Each end of a drone's centre wing is closed by a rib, which also holds the sockets that the outer wing plugs into. The skins' inside has a chord of 388 mm and, at its thickest, lies 36 above and 14.7 below the chord plane. From the main spar's station, x forward and z up, the rib receives a 40 mm spar at (0, 10.5), a 16 mm spar at (-120, 7.5), a 16 mm lock socket at (90, 9) and a 12 mm electrical socket at (-70, 10). That last one has a 1 mm flat, facing down, and must not turn. The nose edge starts at x 127; the strip that joins the skins there stops 1 mm short of the rib. At 3 g the outer wing's twist loads the two spars with about 200 N, up and down. 120 ribs a year.

The outline follows the skins, less 0.15 mm for glue, so what remains to choose is material, thickness and where to cut.

Plywood, laser-cut at 6 mm, gives the free ends of both skins a broad bonding edge and the sockets some length to sit in. Round holes are 0.2 mm over their tubes. Around the 40 mm spar that leaves about 5 mm of wood above and below, and the 200 N from the wing's twist passes there into the skins.

The electrical socket gets a D-shaped hole, so its flat sets the angle without a jig. Since no joining strip reaches this far, the rib fills the nose to within 4 mm of the leading edge. At the rear it stops 18 mm before the trailing edge, where the wing is too thin to matter. A slot 45 x 10 mm lightens the tail and keeps 5 mm caps at its narrow end.

The model, in CadQuery:

```python
"""Centre end rib."""

import math
import cadquery as cq

BOND = 0.15  # epoxy line between a shell and what it closes on
PLAY = 0.2  # of a tube or pin in a laser-cut hole
SIDES = (-1, 1)  # lower, upper skin
WING_LE = 127
ROOT_TE = -261
CENTRE = dict(le=WING_LE, te=ROOT_TE, k=(0.185, 0.075))
LIP = 0.3  # height of the inside at the trailing edge
MAIN_SPAR = (0, 10.5, 40)
REAR_SPAR = (-120, 7.5, 16)
LOCK = (90, 9, 16)
END_RIB = 6
WING_PLUG, FLAT_DEPTH = (-70, 10, 12), 1


def foil(u):
    """Height of the aerofoil at u of its chord, 0.5 at most: a NACA nose, a parabola and a straight wedge."""
    if u < 0.3:
        return 5 * (0.2969 * math.sqrt(u) - 0.126 * u - 0.3516 * u**2 + 0.2843 * u**3 - 0.1036 * u**4)
    return 0.5 - (u - 0.3) ** 2 / 0.8 if u < 0.7 else 1 - u


def height(panel, x, side):
    """z of the inside of the upper (1) or lower (-1) skin."""
    le, te = panel["le"], panel["te"]
    u = (le - x) / (le - te)
    return side * (panel["k"][side < 0] * (le - te) * foil(u) + LIP * math.sqrt(u))


def rib_outline(panel):
    """The outline that fits between a panel's skins, with z as y."""
    le, tail = panel["le"], panel["te"] + 18
    first = 0.1
    xs = [le - (le - tail) * (first + (1 - first) * n / 14) ** 2 for n in range(15)]
    sides = []
    for side in SIDES:
        z = lambda x: abs(height(panel, x, side))
        sides.append([cq.Vector(x, side * (z(x) - BOND * math.hypot(1, (z(x + 0.1) - z(x)) / 0.1))) for x in xs])
    lower, upper = (cq.Edge.makeSpline(p, parameters=list(range(len(p)))) for p in sides)
    nose, end = (cq.Edge.makeLine(sides[0][n], sides[1][n]) for n in (0, -1))
    return cq.Wire.assembleEdges([lower, end, upper, nose])


def d_shape(d, grow=0):
    """A circle with a flat on its -y side, as a cutter through the rib."""
    r = d / 2 + grow
    flat = FLAT_DEPTH - r
    half = math.sqrt(r**2 - flat**2)
    return cq.Workplane("XY").moveTo(-half, flat).threePointArc((0, r), (half, flat)).close().extrude(END_RIB)


def cableway(panel, x0, x1):
    """The largest window between x0 and x1 that leaves a cap strip at each skin."""
    low, top = (height(panel, x0, side) for side in SIDES)
    return ((x0 + x1) / 2, (low + top) / 2, x1 - x0, top - low - 10, 5)


result = cq.Workplane("XY").add(rib_outline(CENTRE)).toPending().extrude(END_RIB)

for x, y, d in (MAIN_SPAR, REAR_SPAR, LOCK):
    result = result.cut(cq.Workplane("XY").center(x, y).circle((d + PLAY) / 2).extrude(END_RIB))

x, y, w, h, r = cableway(CENTRE, -185, -140)
result = result.cut(cq.Workplane("XY").center(x, y).rect(w, h).extrude(END_RIB).edges("|Z").fillet(r))

result = result.cut(d_shape(WING_PLUG[2], PLAY / 2).translate((*WING_PLUG[:2], 0)))
```
